Five thin leads, up to 2.4 mm thick, leave the top of a robot's arm and enter the electronics housing that stands behind it. They need a cover that hides them and keeps fingers and splashes off.

Dimensions in mm: x from the arm's middle, y from the machine's front, z from the bench.

- The leads come up through an opening in the arm's top, which is at z 612: x 55.5 to 72, y 571 to 603.
- They go in through a window in the housing's flat front, at y 630: x 49.5 to 72.5, z 628 to 662.
- The housing is ABS, 3 thick; adhesive is allowed, screws through it are not wanted.
- Stay below z 686, where a slot goes through the housing's front, and do not pass x 79, the arm's side. The arm's upper edge there is rounded to a 5 mm radius.
- Leads must not be bent tighter than 8 mm radius.
- 150 a year, no money for a mould.

A hood with two open sides is enough: the floor is open over the arm's opening and the back is open over the housing's window. Sintered PA12 makes this in one piece without a tool, and a plain 2 mm wall holds its shape.

Outside, the hood spans x 28 to 79, y 566 to 630 and z 612.2 to 683; only over the arm's rounded edge does it reach lower, to z 611. Inside that leaves 47 mm of width and almost 69 mm of height. The leads can rise, turn back and enter the window in wide bends, well above the 8 mm limit.

The front leans back slightly and meets the top in a 24 mm radius, so there is no sharp corner in front of the housing. The right side is flush with the arm.

The rear rim, 2 mm wide on both sides and along the top, is bonded to the housing's flat front. The lower edge stays 0.2 mm above the arm's top, so it does not rub there. Along the right wall, though, the arm's rounded edge falls away: a wall that ends level at z 612.2 leaves a gap of 1.2 mm at its inner face and 5.2 mm at its outer face, through which a splash can reach the leads. The front wall crosses the same rounding, and a level edge there leaves a gap that grows from 0.2 mm at x 74 to 1.2 mm at x 77, where the right wall begins. So from x 74 on the lower edge follows the rounding, 0.2 mm off it, and the right wall reaches down to z 611. The outer 1.7 mm of that wall ends level, so that it does not run out into a thin edge.

The part in CadQuery (millimetres):

```python
"""Duct. Leads the cables from the arm's top into the housing."""

import cadquery as cq

ARM_HALF = 79
ARM_Z = (430, 612)
ARM_BLEND = 5  # of the arm's upper edges
ARM_GAP = 0.2  # between the arm and the duct's lower edge
HOUSING_Y = (630, 690, 790)
DUCT = (28, 566, 683)

(left, front, top), rear, foot = DUCT, HOUSING_Y[0], ARM_Z[1] - 1


def block(t):
    """The duct's outer form, set in by t but for the open foot and rear."""
    return (
        cq.Workplane("YZ", origin=(left + t, 0, 0))
        .polyline([(front + t, foot), (rear, foot), (rear, top - t), (front + 6 + t, top - t)])
        .close()
        .extrude(ARM_HALF - left - 2 * t)
        .edges("|X and >Z")
        .edges("<Y")
        .fillet(24 - t)
    )


side, floor = ARM_HALF + ARM_GAP, ARM_Z[1] + ARM_GAP
arm = (
    cq.Workplane("XY", origin=(0, front - 1, ARM_Z[0]))
    .box(side, rear - front + 2, floor - ARM_Z[0], centered=False)
    .edges("|Y and >X and >Z")
    .fillet(ARM_BLEND + ARM_GAP)
)

duct = block(0).cut(block(2)).cut(arm)  # the lower edge follows the arm's top and its rounded edge

result = duct
```
